Thread cones on a sewing machine stand on plastic dishes, and this part keeps each cone upright from within, to at least 120 mm above the sheet arm that carries it. The arm is 2 mm steel with a 5.5 mm hole; the dish rests on it and surrounds the part with a hollow cone, 31 mm tall, which has a 7.6 mm bore at its top. Changing a cone may push the tip sideways with 10 N, thread must not catch on it, and at two per machine 600 are needed a year.

A plain round pin is all that a cone needs. I start from 7 mm bright bar of free-cutting steel, which passes the dish's 7.6 mm bore with 0.3 mm all round and needs no turning along its length. Only the ends are machined. Nickel plating keeps it smooth and free of rust that would mark the thread.

The lower end is turned down to 5 mm for 10 mm and threaded M5. It passes the arm's 5.5 mm hole, and the 7 mm shoulder rests on the sheet. A lock nut from below clamps the sheet between them, with enough thread to pass right through the nut.

The pin stands 143 mm high. The weakest section is the thread root, about 4 mm across: 10 x 143 / 6.4 = 223 MPa, below the roughly 400 MPa yield of cold-drawn bar. A hard knock would bend it, and it is cheap to replace. Both ends have a 0.5 mm chamfer.

The model, in FreeCAD:

```python
"""Spool pin."""

import FreeCAD as App
import Part
from FreeCAD import Vector


def turned(profile):
    """Revolves corners (radius, z) about Z."""
    points = [Vector(r, 0, z) for r, z in profile]
    face = Part.Face(Part.makePolygon(points + points[:1]))
    return face.revolve(Vector(0, 0, 0), Vector(0, 0, 1), 360)


def stepped(steps, start=0, lead=0.4):
    """The profile of a solid shaft from (diameter, length) steps, with a lead-in at both ends."""
    corners, z = [], start
    for d, length in steps:
        corners += [(d / 2, z), (d / 2, z + length)]
        z += length
    first, last = corners[0][0], corners[-1][0]
    return [(0, start), (first - lead, start), (first, start + lead), *corners[1:-1], (last, z - lead), (last - lead, z), (0, z)]


def make_spool_pin():  # M5 at its foot
    return turned(stepped([(5, 10), (7, 143)], start=-10, lead=0.5))


result = make_spool_pin()
Part.show(result)
```
